This housing closes the front of a drone's 120 mm body, carries the tilting motor's thrust into it and lets the cooling air out. Stations X run forward along the axis: the tilt axes cross at X 43, where a 56 mm motor can swings 11.5° about each; two pivot blocks, 16 mm wide, lie at +Z and −Z from X 26 to 52, their tops sloping 22° and 41 mm from the axis at X 43, with M2.5 screws square to that slope, which pass the skin at X 37 and 49, 5 mm either side; a 105 mm servo bulkhead lies behind X −32.5, with M3 screws at (Y, Z) 33, 33; −33, −33; −44, 16 and 16, −44; a loose ring and the 110 mm bore of the body tube slip over the rear, meeting at X −61. The ring begins at X −25, where its key, 8 mm wide and 3 long, enters the housing at +Z; it has 5 mm holes over the drains. A 105.2 mm servo frame sits inside the rear, with tongues 39.6 mm wide at +Z and −Z that fill gaps in the housing; M3 screws pass through tube and housing into it at X −66 and −78, at 45, 149, 225 and 315° about X from +Z toward −Y. It bears 100 N of thrust, 230 N sideways from a stalled servo and 560 N from each block at the stops, in rain; 50 are needed a year.

The housing needs pockets, slanted seats and an open cone in one piece, fifty times a year, so I print it in PA12 powder with its axis upright. No mould would pay.

The cone's wall falls from 4.8 mm at its base to 3.2 at X 55, because the strips between the windows carry the servo's push. From there the mouth's straight bore thins it to 0.8 at the rim. Two windows, at +Y and −Y, run from X 5 to 51. A third, at −Z, ends at X 26, where the pivot block begins. The mouth is 71.4 mm wide and clears the swinging can by at least 0.8 mm.

The blocks slide in from behind onto flat seats with side guides. The wall over them is 3 mm; I estimate up to 43 MPa there at the stops against a strength of 48, so this place must be tested. The 3 mm is at the middle: at the blocks' sides the round skin leaves only 2.2 to 2.4 mm over the flat seats, where the same force per millimetre of width gives at least 43 × 3/2.2 = 59 MPa. That is over the strength, so the housing as drawn is too weak there at the stops. Outside, over each block, it needs a flat pad 18 mm wide from X 26 to 53, level with the middle of the skin, which makes the wall 3 mm right across; the seats of the screw heads stay as they are. The test must watch these edges too.

A 109.6 mm spigot enters the tube. Four bosses take inserts for the bulkhead, and two 4 mm drains lie level with its face, so that no water stands on it.

The model, in CadQuery:

```python
"""Nose housing."""

import math
import cadquery as cq

SKIN_R = 60
WALL = 2.4
LAND_R, PLAY, SPIGOT_WALL = 55, 0.2, 2
SPIGOT_R = LAND_R - PLAY
SPIGOT_BORE_R = SPIGOT_R - SPIGOT_WALL
BOSS_R, BOSS_D = 47, 9  # inner end and width of the insert bosses
RIM_X = 62
CREASE_X = 4
NOSE_X = -25
RIM_R, MOUTH_R = 36.5, 35.7  # the mouth clears the motor can by 0.8 with both head axes at their stops
CREASE_WALL, MOUTH_WALL, CONE_WALL = 5, 3.2, 3  # the cone's wall at its base (nominal: the bore's flatter taper leaves 4.8), where the mouth's straight bore begins, and over the middle of the pivot blocks
CONE_SLOPE = (SKIN_R - RIM_R) / (RIM_X - CREASE_X)
CONE_ANGLE = math.degrees(math.atan(CONE_SLOPE))
WINDOW_X, WINDOW_HALF, WINDOW_CORNER = (5, 51), (28, 25), 6  # windows at +Y and -Y: stations, half widths there, corner radius
CHIN_X, CHIN_HALF = (5, 26), (34, 31)  # third window, at -Z: stations, half widths there
TONGUE_X, TONGUE_GAP_X, TONGUE_GAP = -84, -41, 40  # rear end of the spigot; front end and width of its gaps at +Z and -Z
KEY_W, KEY_L, KEY_R = 8, 3, 57.5  # key between the loose ring and this housing
NOSE_SCREW_X = (-66, -78)
NOSE_SCREW_TURNS, ANTENNA_SCREW_TURN = (45, 225, 315), 149  # the fourth pair also holds the antenna
SIDES = (0, 180)
DRAIN_D, DRAIN_TURNS = 4, (240, 290)  # rain leaves the nose ahead of the bulkhead
CLEAR_M3 = 3.4
INSERT_D = 4
LEAD = 0.8
CLEAR_M2_5 = 2.9
GIMBAL_X = 43
BLOCK_W = 16
BLOCK_X = (26, 52)
BLOCK_HEEL_Z = 31.5
BLOCK_SCREW_X, BLOCK_SCREW_Y, BLOCK_SPOT, BLOCK_SPOT_D = (37, 49), 5, 0.3, 5.2
CUP_X = 0.5
SERVO_TAB_Z = -10
SPLINE_Z = (0.5, 4)
HORN_T = 4.5
BALL_STAND = 9
BALL_X = CUP_X - BALL_STAND
HEAD_SERVO_X = BALL_X - BALL_STAND - HORN_T - SPLINE_Z[0]
BULKHEAD_X = HEAD_SERVO_X + SERVO_TAB_Z
BULKHEAD_SCREWS = [(33, 33), (-33, -33), (-44, 16), (16, -44)]
BULKHEAD_BOSS_L = 10
BULKHEAD_SEAT_R = 51.4


def turned(turn):
    """Turned about X."""
    return cq.Location((0, 0, 0), (1, 0, 0), turn)


def radial(x, r, turn):
    """At station x and radius r, with z pointing outward."""
    return turned(turn) * cq.Location((x, 0, r))


def aft(x, y=0, z=0):
    """With z pointing toward the tail."""
    return cq.Location(cq.Plane((x, y, z), (0, 1, 0), (-1, 0, 0)))


def cone_r(x, depth=0):
    """Radius of the nose cone at station x, that far under its skin."""
    return SKIN_R - CONE_SLOPE * (x - CREASE_X) - depth * math.hypot(1, CONE_SLOPE)


def lifted(places, by):
    return [p * cq.Location((0, 0, by)) for p in places]


def pair(span):
    return (-span / 2, span / 2)


BLOCK_SCREWS = lifted([cq.Location((x, y, cone_r(x)), (0, 1, 0), CONE_ANGLE) for x in BLOCK_SCREW_X for y in pair(2 * BLOCK_SCREW_Y)], -BLOCK_SPOT)
CONE_SCREWS = [turned(t) * p for t in SIDES for p in BLOCK_SCREWS]
NOSE_SCREWS = [radial(x, 0, t) for t in NOSE_SCREW_TURNS for x in NOSE_SCREW_X]
ANTENNA_SCREWS = [radial(x, 0, ANTENNA_SCREW_TURN) for x in NOSE_SCREW_X]
BULKHEAD_SEATS = [aft(BULKHEAD_X, y, z) for y, z in BULKHEAD_SCREWS]
DRAINS = [radial(BULKHEAD_X + DRAIN_D / 2 - PLAY, 0, t) for t in DRAIN_TURNS]


def lathed(profile):
    """Revolves (station, radius) about X."""
    return cq.Workplane("XY").polyline(profile).close().revolve(360, (0, 0, 0), (1, 0, 0))


def sleeve(x, outer, inner):
    return lathed([(x[0], inner), (x[0], outer), (x[1], outer), (x[1], inner)])


def slab(x, y, z):
    """A box between pairs of coordinates."""
    return (
        cq.Workplane("XY")
        .box(abs(x[1] - x[0]), abs(y[1] - y[0]), abs(z[1] - z[0]))
        .translate((sum(x) / 2, sum(y) / 2, sum(z) / 2))
    )


def post(at, d, z):
    """A cylinder along the z of each place, between two heights."""
    return (
        cq.Workplane("XY")
        .pushPoints(lifted(at, min(z)))
        .cylinder(abs(z[1] - z[0]), d / 2, centered=(True, True, False))
    )


def plate(outline, thickness):
    """An outline (x, z), extruded to both sides of the XZ plane."""
    return cq.Workplane("XZ").polyline(outline).close().extrude(thickness / 2, both=True)


inner = SKIN_R - WALL
knee = CREASE_X + (cone_r(CREASE_X, CREASE_WALL) - inner) / CONE_SLOPE
lip = CREASE_X + (cone_r(CREASE_X, MOUTH_WALL) - MOUTH_R) / CONE_SLOPE
pad = [(x, cone_r(x, CONE_WALL)) for x in (BLOCK_X[0], BLOCK_X[1] + 1)]

body = lathed([
    (RIM_X, MOUTH_R), (RIM_X, RIM_R), (CREASE_X, SKIN_R), (NOSE_X, SKIN_R), (NOSE_X, SPIGOT_R), (TONGUE_X + LEAD, SPIGOT_R), (TONGUE_X, SPIGOT_R - LEAD),
    (TONGUE_X, SPIGOT_BORE_R), (NOSE_X + 4, SPIGOT_BORE_R), (NOSE_X + 9, inner), (knee, inner), (lip, MOUTH_R),
])
for turn, x, half in ((90, WINDOW_X, WINDOW_HALF), (270, WINDOW_X, WINDOW_HALF), (180, CHIN_X, CHIN_HALF)):
    window = (
        cq.Workplane("XY")
        .polyline([(x[0], -half[0]), (x[1], -half[1]), (x[1], half[1]), (x[0], half[0])])
        .close()
        .extrude(SKIN_R + 1)
        .edges("|Z")
        .fillet(WINDOW_CORNER)
    )
    body = body.cut(window.rotate((0, 0, 0), (1, 0, 0), turn))

# flat seats with side guides for the two pivot blocks, which slide in from behind
guide = plate([(pad[0][0], pad[0][1] - 4), (pad[0][0], pad[0][1] - 0.6), (GIMBAL_X, cone_r(GIMBAL_X, CONE_WALL) - 0.6), (GIMBAL_X, cone_r(GIMBAL_X, CONE_WALL) - 3)], BLOCK_W + 5)
seat = plate([(CREASE_X, BLOCK_HEEL_Z), (CREASE_X, pad[0][1] + CONE_SLOPE), (pad[0][0] - 1, pad[0][1] + CONE_SLOPE), pad[1], (pad[1][0], BLOCK_HEEL_Z)], BLOCK_W + 2 * PLAY)
for turn in SIDES:
    body = body.union(guide.rotate((0, 0, 0), (1, 0, 0), turn))
    body = body.cut(seat.rotate((0, 0, 0), (1, 0, 0), turn))
body = (
    body.union(post(CONE_SCREWS, BLOCK_SPOT_D - 0.4, (-1, 0)))
    .cut(post(CONE_SCREWS, CLEAR_M2_5, (-3, 1)))
    .cut(post(CONE_SCREWS, BLOCK_SPOT_D, (0, 2)))
)

# seat and bosses for the bulkhead, and the drains ahead of it
body = body.union(sleeve((BULKHEAD_X, BULKHEAD_X + 3), SPIGOT_R - 0.5, BULKHEAD_SEAT_R))
body = body.cut(post(DRAINS, DRAIN_D, (BOSS_R, SKIN_R)))
for y, z in BULKHEAD_SCREWS:
    boss = slab((BULKHEAD_X, BULKHEAD_X + BULKHEAD_BOSS_L), pair(BOSS_D), (math.hypot(y, z), SPIGOT_R - 0.5))
    body = body.union(boss.rotate((0, 0, 0), (1, 0, 0), math.degrees(math.atan2(-y, z))))
body = body.union(post(BULKHEAD_SEATS, BOSS_D + 0.4, (-BULKHEAD_BOSS_L, 0)))
body = body.cut(post(BULKHEAD_SEATS, INSERT_D, (-BULKHEAD_BOSS_L, 0)))

# the gaps in the spigot clock the housing on the servo frame; the notch takes the loose ring's key
body = (
    body.cut(slab((TONGUE_GAP_X, TONGUE_X), pair(TONGUE_GAP), (-SKIN_R, SKIN_R)))
    .cut(slab((NOSE_X, NOSE_X + KEY_L + PLAY), pair(KEY_W + 2 * PLAY), (SPIGOT_R, KEY_R + PLAY)))
    .cut(post(NOSE_SCREWS + ANTENNA_SCREWS, CLEAR_M3, (BOSS_R, SKIN_R)))
)

result = body
```
